This piece is the anode side and one end of a blotting frame hung in a buffer tank; 3,000 are needed a year, for salty buffer with 20% alcohol at up to 60 °C. From the frame's centre at its feet (x along, y across, z up), two cassettes 114 wide and 11.2 thick stand at y = ±10.5 with feet at z = 4.5, lower corners cut 10 mm at 45°, and face ribs out to x = 52.9; tank seats at z = 97 start at x = 72.5, 10 mm wide at y = 0 and 7 mm at y = ±26; and a plug at x = 65, y = 12.5 needs a 4 x 6 mm M3 insert with its top at z = 108, under 7 mm washers. The mating wall's inner face is at y = 24.5, with 4.0 mm holes at x = 59, z = 16 and 93, its own 3.8 mm pegs arrive at x = -59, and a 0.3 mm wire needs four 93 mm runs between z = 21 and 84 near y = -24. Outside the wall the wire wears 1.3 mm sleeves; its sleeved lead leaves the plug at x = 63.8, lies along the top at z = 108 toward -y, and goes over the edge and down to x = 46.5, z = 84.

The piece joins a broad wall to an end wall, so one injection moulding in PC carries electrode, cassettes, seats and plug. PC stands 60 °C and bonds with solvent.

- **Guides:** two slots, 14 wide at the top, taper 0.5° a side for draft and end in 45° seats that match the cassettes' corners. The guide faces stay at x = 53.5 or more, clear of the ribs.
- **End wall:** it is over 10 mm thick, so pockets 4.3 and 8 deep core it from outside and leave ribs of 2.2.
- **Hanging:** a hollow flange carries three lugs, 9.2 and 5.3 wide, out to x = 77.5.
- **Plug:** a 10 mm cup, 3 deep, holds potting. The well below is blind, 7.5 deep, so buffer cannot reach the insert. It is 3.6 mm across, 0.4 mm narrower than the insert, whose knurls melt their way into the wall. In a 4.0 mm well a heat-set insert would have nothing to grip and could turn or pull out.
- **Wire:** eight dishes, 1.5 deep with 1 mm holes, let it cross inside and step down outside, in channels.
- **Joint:** two pegs, 3.8 x 3.4, fit the mating holes and stop below the wall's outer face.

The part in CadQuery (millimetres):

```python
"""Red half."""

from math import radians, tan
import cadquery as cq

DRAFT = 1
LONG_DRAFT = 0.5
END_X, FACE_Y, HEIGHT, WALL = 65, 28.5, 108, 4
INNER_Y = FACE_Y - WALL
EDGE_R, CORNER_R, JOINT_GAP = 0.8, 1.5, 0.2
NOTCH_W, NOTCH_DEPTH, NOTCH_R = 93, 12.5, 6
ARCH_W, ARCH_H, ARCH_R = 94, 12, 5
DISH_X, DISH_PITCH, DISH_D, DISH_DEPTH, CHANNEL_W = 46.5, 21, 11, 1.5, 3.5
DISH_Z = [DISH_PITCH * row for row in (4, 3, 2, 1)]
LINKS = [(-DISH_X, DISH_Z[0]), (DISH_X, DISH_Z[1]), (-DISH_X, DISH_Z[2])]  # upper dish of each outside stitch
THREAD_HOLE = 1
SPRUE_AT, SPRUE_D, MARK_D, MARK_DEPTH = (33, 53.5), 5, 10.5, 0.3
PEG_X, PEG_Z, PEG_D, PEG_L, PEG_HOLE = 59, (16, 93), 3.8, 3.4, 4
GUIDE_X, SLOT_X, SLOT_Y, SLOT_W = 54.5, 58.3, 10.5, 14
RIB_Y, RIB_T, RIM = (-18, -10, -2.5, 2.5, 13), 2.2, 2.5
POCKET_DEPTH, DEEP_POCKET, SLOT_WALL, SEAT_WALL, CORNER_POCKET = 4.3, 8, 1.6, 2.5, (3.6, 5)
FLANGE_X, FLANGE_Z, FLANGE_H, FLANGE_WALL = 71.7, 97, 10, 2.2
FLANGE_TOP = FLANGE_Z + FLANGE_H
LUG_X, LUG_W, MID_LUG_W, MID_POCKET_W = 77.5, 5.3, 9.2, 5.4
BEAD_W, BEAD_H, BEAD_L = 1.4, 1.8, 53
LUG_RECESS, BLEND_R = (8.5, 8), 0.5
PLUG_Y, BOSS_D, BOSS_H, BLANK_D = 12.5, 13, 3, 12.5
CUP_D, WELL_DEPTH, WELL_BLOCK = 10, 7.5, 8.5  # the blind well that shuts the plug's tail in
LEAD_NOTCH = 1.4  # open to the cup's rim
FLANGE_RIB, RIB_PITCH, RIB_REACH = 1.5, 8.8, 4.3
WELL_D = 3.6  # 0.4 under the heat-set insert's 4, for its knurls to grip
LEAD_X = END_X - 1.2
PLATE_W = 114
PLATE_CUT = 10
CASSETTE_Z = 4.5


def slope(degrees_):
    return tan(radians(degrees_))


front = cq.Plane.named("XZ", (0, -FACE_Y, 0))
back = cq.Plane.named("XZ", (0, FACE_Y, 0))
end = cq.Plane.named("YZ", (END_X, 0, 0))

# End wall, with two cassette slots that narrow down to sloping seats
seat_x = PLATE_W / 2 - PLATE_CUT - CASSETTE_Z
seats = (
    cq.Workplane("XZ")
    .polyline([(seat_x, 0), (END_X, 0), (END_X, END_X - seat_x)])
    .close()
    .extrude(FACE_Y, both=True)
)
slots = (
    cq.Workplane("XY", origin=(0, 0, HEIGHT))
    .pushPoints([(SLOT_X - SLOT_W / 2, -SLOT_Y), (SLOT_X - SLOT_W / 2, SLOT_Y)])
    .rect(SLOT_W, SLOT_W)
    .extrude(-HEIGHT, taper=LONG_DRAFT)
    .cut(seats)
)
foot_draft = (
    cq.Workplane("YZ")
    .polyline([(-INNER_Y, 0), (INNER_Y, 0), (INNER_Y, 2 * INNER_Y * slope(LONG_DRAFT))])
    .close()
    .extrude(END_X)
)
half = (
    cq.Workplane("XZ")
    .polyline([(GUIDE_X - HEIGHT * slope(LONG_DRAFT), 0), (END_X, 0), (END_X, HEIGHT), (GUIDE_X, HEIGHT)])
    .close()
    .extrude(INNER_Y, both=True)
    .cut(foot_draft)
    .cut(slots)
    .edges()
    .filter(lambda e: e.Center().x < GUIDE_X and HEIGHT * 0.7 < e.Length() < HEIGHT * 0.9)
    .fillet(BLEND_R)
)

# Broad wall, with finger notch and feet
joint_x = JOINT_GAP - END_X
wall = (
    cq.Workplane("XZ", origin=(0, -INNER_Y, 0))
    .moveTo(END_X, 0)
    .lineTo(END_X, HEIGHT)
    .lineTo(NOTCH_W / 2 + CORNER_R, HEIGHT)
    .tangentArcPoint((-CORNER_R, -CORNER_R))
    .lineTo(NOTCH_W / 2, HEIGHT - NOTCH_DEPTH + NOTCH_R)
    .tangentArcPoint((-NOTCH_R, -NOTCH_R))
    .lineTo(-NOTCH_W / 2 + NOTCH_R, HEIGHT - NOTCH_DEPTH)
    .tangentArcPoint((-NOTCH_R, NOTCH_R))
    .lineTo(-NOTCH_W / 2, HEIGHT - CORNER_R)
    .tangentArcPoint((-CORNER_R, CORNER_R))
    .lineTo(joint_x + CORNER_R, HEIGHT)
    .tangentArcPoint((-CORNER_R, -CORNER_R))
    .lineTo(joint_x, 0)
    .lineTo(-ARCH_W / 2, 0)
    .lineTo(-ARCH_W / 2, ARCH_H - ARCH_R)
    .tangentArcPoint((ARCH_R, ARCH_R))
    .lineTo(ARCH_W / 2 - ARCH_R, ARCH_H)
    .tangentArcPoint((ARCH_R, -ARCH_R))
    .lineTo(ARCH_W / 2, 0)
    .close()
    .extrude(WALL, taper=DRAFT)
    .faces("<Y")
    .edges("not >X")
    .fillet(EDGE_R)
)
half = half.union(wall)

# Flange with three lugs
lean = (LUG_X - FLANGE_X) * slope(2 * DRAFT)
outline = [
    (LUG_X, MID_LUG_W / 2 - lean),
    (FLANGE_X, MID_LUG_W / 2),
    (FLANGE_X, FACE_Y - LUG_W),
    (LUG_X, FACE_Y - LUG_W + lean),
    (LUG_X, FACE_Y),
    (END_X - 1, FACE_Y),
]
under_flange = (
    cq.Workplane("XZ")
    .polyline([
        (END_X - 1, FLANGE_Z - 1),
        (LUG_X, FLANGE_Z - 1),
        (LUG_X, FLANGE_Z + (LUG_X - END_X) * slope(DRAFT)),
        (END_X - 1, FLANGE_Z - slope(DRAFT)),
    ])
    .close()
    .extrude(FACE_Y, both=True)
)
flange = (
    cq.Workplane("XY", origin=(0, 0, FLANGE_Z - 1))
    .polyline(outline + [(x, -y) for x, y in reversed(outline)])
    .close()
    .extrude(FLANGE_H + 1)
    .cut(under_flange)
    .edges(">Z")
    .edges("not <X")
    .fillet(BLEND_R)
)
half = half.union(flange)

# Blank seat, which stays empty on this half, bead that guards the lead, and plug cup
for level, side in ((HEIGHT, -1), (FLANGE_TOP, 1)):
    blank = (
        cq.Workplane("XY", origin=(END_X, -PLUG_Y, level - MARK_DEPTH))
        .moveTo(0, -BLANK_D / 2)
        .threePointArc((side * BLANK_D / 2, 0), (0, BLANK_D / 2))
        .close()
        .extrude(2 * MARK_DEPTH)
    )
    half = half.cut(blank)
bead = (
    cq.Workplane("XY", origin=(END_X, 0, FLANGE_TOP - MARK_DEPTH))
    .box(BEAD_W, BEAD_L, BEAD_H + MARK_DEPTH, centered=(False, True, False))
    .edges(">Z")
    .fillet(BLEND_R)
)
boss_l = HEIGHT + BOSS_H - FLANGE_TOP
boss = (
    cq.Workplane("XY", origin=(END_X, PLUG_Y, FLANGE_TOP))
    .circle(BOSS_D / 2 + boss_l * slope(LONG_DRAFT))
    .extrude(boss_l, taper=LONG_DRAFT)
)
# The plug's cup, with the notch by which the lead leaves it
notch_l = BOSS_D / 2 + 0.2
cup = (
    cq.Workplane("XY", origin=(END_X, PLUG_Y, HEIGHT))
    .circle(CUP_D / 2)
    .extrude(BOSS_H)
    .moveTo(LEAD_X - END_X, -notch_l / 2)
    .rect(LEAD_NOTCH, notch_l)
    .extrude(BOSS_H)
)
well = cq.Workplane("XY", origin=(END_X, PLUG_Y, HEIGHT)).circle(WELL_D / 2).extrude(-WELL_DEPTH)
half = half.union(bead).union(boss).cut(cup).cut(well)


# Ribs: pockets core out the end wall, deeper behind the guides and under the seats
def pockets(spans, height, depth):
    sketch = cq.Workplane(end)
    for a, b in spans:
        sketch = sketch.moveTo((a + b) / 2, RIM + height / 2).rect(b - a, height)
    return sketch.extrude(-depth, taper=DRAFT)


ribs = [RIM - FACE_Y - RIB_T / 2, *RIB_Y, INNER_Y - RIM + RIB_T / 2]
spans = [(a + RIB_T / 2, b - RIB_T / 2) for a, b in zip(ribs, ribs[1:])]
pocket_h = FLANGE_Z - RIM - 0.5
seat_h = CASSETTE_Z + PLATE_CUT - SEAT_WALL - RIM
guide_y = SLOT_Y + SLOT_W / 2 + SLOT_WALL
half = (
    half.cut(pockets(spans, pocket_h, POCKET_DEPTH))
    .cut(pockets([spans[1], spans[2], spans[4], spans[5]], seat_h, DEEP_POCKET))
    .cut(pockets([spans[0], spans[3], (guide_y, spans[5][1])], pocket_h, DEEP_POCKET))
)

# Hollow flange and middle lug, with a block round the plug's well and two ribs under the blank seat
flange_mid = FLANGE_Z + FLANGE_H / 2
half = half.cut(
    cq.Workplane("YZ", origin=(LUG_X, 0, flange_mid))
    .rect(MID_POCKET_W, FLANGE_H - 2 * FLANGE_WALL)
    .extrude(END_X - DEEP_POCKET - LUG_X, taper=LONG_DRAFT)
)
spread = 2 * RIB_REACH * slope(LONG_DRAFT)
for side in (-1, 1):
    hollow = (
        cq.Workplane("YZ", origin=(FLANGE_X, side * (FACE_Y - LUG_W + MID_LUG_W / 2) / 2, flange_mid))
        .rect(FACE_Y - LUG_W - MID_LUG_W / 2, FLANGE_H - 2 * FLANGE_WALL)
        .extrude(END_X - RIB_REACH - FLANGE_X, taper=LONG_DRAFT)
    )
    inside = cq.Workplane("YZ", origin=(END_X - RIB_REACH, side * PLUG_Y, flange_mid))
    if side > 0:
        inside = inside.rect(WELL_BLOCK + 2 * spread, FLANGE_H)
    else:
        inside = inside.pushPoints([(-RIB_PITCH / 2, 0), (RIB_PITCH / 2, 0)]).rect(FLANGE_RIB + 2 * spread, FLANGE_H)
    hollow = hollow.cut(inside.extrude(2 * RIB_REACH, taper=LONG_DRAFT))
    corner = (
        cq.Workplane(end)
        .moveTo(side * (guide_y + CORNER_POCKET[0] / 2), flange_mid)
        .rect(*CORNER_POCKET)
        .extrude(-DEEP_POCKET, taper=DRAFT)
    )
    half = half.cut(hollow).cut(corner)

# Rebate and pegs for the other half
rebate_draft = WALL * slope(DRAFT)
rebate = (
    cq.Workplane(back)
    .moveTo(END_X - WALL / 2, FLANGE_Z)
    .rect(WALL + 2 * rebate_draft, 2 * (HEIGHT - FLANGE_Z + BEAD_H + rebate_draft))
    .extrude(WALL, taper=DRAFT)
)
recess = (
    cq.Workplane(back)
    .moveTo(END_X + 1 + LUG_RECESS[0] / 2, flange_mid)
    .rect(*LUG_RECESS)
    .extrude(MARK_DEPTH)
)
pegs = (
    cq.Workplane("XZ", origin=(0, INNER_Y, 0))
    .pushPoints([(PEG_X, z) for z in PEG_Z])
    .circle(PEG_D / 2)
    .extrude(-PEG_L, taper=DRAFT)
    .faces(">Y")
    .edges()
    .chamfer(0.4)
)
peg_holes = (
    cq.Workplane(front)
    .pushPoints([(-PEG_X, z) for z in PEG_Z])
    .circle(PEG_HOLE / 2 + WALL * slope(DRAFT))
    .extrude(-WALL, taper=DRAFT)
)
half = half.cut(rebate).cut(recess).union(pegs).cut(peg_holes)

# Threading dishes, their channels and holes, and the sprue's mark
dishes = [(x, z) for x in (-DISH_X, DISH_X) for z in DISH_Z]
threading = (
    cq.Workplane(front)
    .pushPoints(dishes)
    .circle(DISH_D / 2)
    .extrude(-DISH_DEPTH)
    .pushPoints([(x, z - DISH_PITCH / 2) for x, z in LINKS])
    .rect(CHANNEL_W, DISH_PITCH)
    .extrude(-DISH_DEPTH)
    .faces(">Y")
    .edges()
    .fillet(BLEND_R)
)
thread_holes = cq.Workplane(front).pushPoints(dishes).circle(THREAD_HOLE / 2).extrude(-WALL)
mark = (
    cq.Workplane(front)
    .pushPoints([SPRUE_AT])
    .circle(MARK_D / 2)
    .pushPoints([SPRUE_AT])
    .circle(SPRUE_D / 2)
    .extrude(-MARK_DEPTH)
)
half = half.cut(threading).cut(thread_holes).cut(mark)

result = half
```
